Design the lower half of a hub that joins two folding blades to a drone's motor. Heights are from the motor's top face, in mm.

- The motor has four M3 threads at (±6, ±9). In its centre stands a head, 11 across and 2 high, then a ground pilot of 4.99 up to 5.5.
- Blades swing on 6 mm pins, 18 long, at x ±25. Each blade root is 8 thick with a 9 radius, and lies between washers; the stack needs 9.1.
- An upper plate closes the hub, carries the pins' other ends and is held by two M3 screws at x ±12.5.
- At 6,000 rpm each blade pulls outward with 1.8 kN, shared about equally by both halves. Thrust is 118 N, torque 3 N m.
- The propeller's plane must run true.
- Rain and spray; 12,000 a year.

At 12,000 a year I die cast the hub in A380 and machine only the faces that set the propeller's plane, the posts' tops, the screw seats, the centre bore, the pins' holes and the threads. Those faces are masked from the paint.

A round foot, about 31 mm across, stands on the motor, recessed for the shaft's head. The reamed 5 mm bore above it centres the hub. Four M3 screws pull on spot faces 3.7 mm up.

A bar reaches 34 mm to each side. Its blade seats are small lands at 10 mm height, so little metal is milled. The pins sit 5 mm deep in 6.05 mm holes with a closed bottom, so they can't drop out. Half of 1.8 kN on 6 × 5 mm is 30 MPa.

Two posts rise to 19.1 mm and carry the upper plate, which leaves the 9.1 mm for the blades. They are 6.6 mm thick at most, because only 0.2 mm is left to the swinging root. Their M3 threads go 10 mm deep.

The part in CadQuery (millimetres):

```python
"""Propeller hub. The motor's top face lies at z = 39, so heights here are 39 more than in the brief."""

from math import hypot, radians, tan
import cadquery as cq

CORNERS = [(1, 1), (-1, 1), (-1, -1), (1, -1)]  # signs of x and y, anticlockwise
M3 = 3.4
BELL_TOP_Z = 39
SHAFT_HEAD = 11
HUB_SCREW, HUB_POST, BLADE_PIVOT, HUB_BAR_R = (6, 9), 12.5, 25, 9
HUB_FOOT_Z = 43
HUB_SEAT_Z = 49
HUB_CAP_Z = 58.1
BLADE_LAND_D = 13
BLADE_LAND_H = 0.5
SPOT_FACE_D = 6
SPOT_FACE_Z = HUB_FOOT_Z - 0.3
PILOT_D, PILOT_TOP, HUB_TAP = 5, 44.5, 10  # the shaft's ground tip centres the hub
PIN_SEAT = 6.05
PIN_IN_HUB = 5

CENTRE = [(0, 0)]
SCREWS = [(sx * HUB_SCREW[0], sy * HUB_SCREW[1]) for sx, sy in CORNERS]
POSTS = [(HUB_POST, 0), (-HUB_POST, 0)]
PIVOTS = [(BLADE_PIVOT, 0), (-BLADE_PIVOT, 0)]


def both(half):
    """A whole outline from its right half."""
    return list(half) + [(-x, y) for x, y in reversed(half) if x]


def setback(points, by):
    """The outline with each side moved inward by one distance."""
    sides = list(zip(points, points[1:] + points[:1]))
    turn = 1 if sum(a[0] * b[1] - b[0] * a[1] for a, b in sides) > 0 else -1
    lines = []
    for a, b in sides:
        long = hypot(b[0] - a[0], b[1] - a[1])
        nx, ny = turn * (a[1] - b[1]) / long, turn * (b[0] - a[0]) / long
        lines.append((nx, ny, nx * a[0] + ny * a[1] + by))
    return [
        ((c * e - f * b) / (a * e - d * b), (a * f - d * c) / (a * e - d * b))
        for (a, b, c), (d, e, f) in zip(lines[-1:] + lines, lines)
    ]


def prism(points, z0, z1, draft):
    """An outline at z0, drawn to z1 and narrowing on the way."""
    return (
        cq.Workplane("XY", origin=(0, 0, z0))
        .polyline(points).close()
        .workplane(offset=z1 - z0)
        .polyline(setback(points, abs(z1 - z0) * tan(radians(draft)))).close()
        .loft(ruled=True)
    )


def post(points, z0, z1, d, draft):
    """Round bosses or holes from z0 to z1, narrowing by draft."""
    height = abs(z1 - z0)
    cone = cq.Solid.makeCone(
        d / 2,
        d / 2 - height * tan(radians(draft)),
        height,
        cq.Vector(0, 0, z0),
        cq.Vector(0, 0, z1 - z0),
    )
    return cq.Workplane("XY").pushPoints(points).eachpoint(lambda loc: cone.moved(loc))


def drill(points, z, d, deep):
    """Straight round holes, going down from z."""
    return cq.Workplane("XY", origin=(0, 0, z)).pushPoints(points).circle(d / 2).extrude(-deep)


def hub_bar():
    end = BLADE_PIVOT + HUB_BAR_R
    quarter = [(8.6, 5.6), (14, HUB_BAR_R), (end - 5, HUB_BAR_R), (end - 1.5, 6.5), (end, 2.6)]
    return both(quarter + [(x, -y) for x, y in reversed(quarter)])


def hub_casting():
    bar = HUB_SEAT_Z - BLADE_LAND_H
    pocket = both([(6, 3.5), (7, 2.5), (7, -2.5), (6, -3.5)])
    return (
        post(CENTRE, HUB_FOOT_Z, BELL_TOP_Z, 31, 3)
        .union(prism(hub_bar(), HUB_FOOT_Z, bar, 2.5))
        .union(post(PIVOTS, bar, HUB_SEAT_Z, BLADE_LAND_D, 10))
        .union(post(POSTS, bar, HUB_CAP_Z, 6.6, 2))
        .cut(post(CENTRE, BELL_TOP_Z + 2.6, BELL_TOP_Z - 1, SHAFT_HEAD + 0.8, -2))
        .cut(prism(pocket, HUB_SEAT_Z, PILOT_TOP, 5))
        .cut(post(SCREWS, HUB_FOOT_Z, BELL_TOP_Z - 1, M3, -2))
    )


result = (
    hub_casting()
    .cut(drill(POSTS, HUB_CAP_Z, 3, HUB_TAP))
    .cut(drill(POSTS, HUB_CAP_Z, 2.5, HUB_TAP + 2))
    .cut(drill(CENTRE, HUB_SEAT_Z, PILOT_D, HUB_SEAT_Z - BELL_TOP_Z))
    .cut(drill(SCREWS, HUB_FOOT_Z, SPOT_FACE_D, HUB_FOOT_Z - SPOT_FACE_Z))
    .cut(drill(PIVOTS, HUB_SEAT_Z, PIN_SEAT, PIN_IN_HUB))
)
```
